- Carries the narrow tail of an outer track from the wall of a feeder bowl, across an open pan.
- Datum: the bowl's axis, heights above the bench. The piece stands at one angle, 195°.
- Bowl wall: outer radius 198, free between heights 315 and 345.
- Track tail: 2 mm sheet, its inner edge at radius 243 to 244, between heights 324.2 and 326.
- A guide rail, 6 mm wide, also ends against the brace's side, at radius 238, height 325.5.
- Pan floor beneath: height 280.6, plus 1 mm of lining. Caps 20 mm across and 13 high pass under the brace, some on edge.
- Shakes at 88 Hz with up to 80 m/s² along the circumference.
- Dry indoor use. 200 a year.

Caps on edge need 20 mm under the brace, and the tail fixes its outer end. A level bar would keep the whole passage as low as it is there. I slope it instead, 19° down from height 342 at the wall to 326.5 at radius 243. Its underside then clears the lined floor by about 24 mm at the outer end and 39 at the wall.

I use 20 mm square bar in 304, sawn with both ends bevelled 19° so that they stand upright: one lies flat on the wall, the other faces the tail's edge. The section gives a 20 mm weld to the tail, equal stiffness up and sideways, and a flat side for the guide rail to end on. Two saw cuts make it, and it is painted after welding.

The part in build123d (millimetres):

```python
"""Track brace.

The origin is the middle of the upper edge at the bowl wall, at radius 198 and height 342; x runs outward, 19 degrees down along the bar.
"""

import math
from build123d import *

BRACE_SIDE = 20
BRACE_SLOPE = 19
BRACE_RUN = 45


def cos(angle):
    return math.cos(math.radians(angle))


def tan(angle):
    return math.tan(math.radians(angle))


with BuildPart() as brace:
    length, skew = BRACE_RUN / cos(BRACE_SLOPE), BRACE_SIDE * tan(BRACE_SLOPE)
    with BuildSketch(Plane.XZ):
        Polygon((0, 0), (skew, -BRACE_SIDE), (length + skew, -BRACE_SIDE), (length, 0), align=None)
    extrude(amount=BRACE_SIDE / 2, both=True)

result = brace.part
```
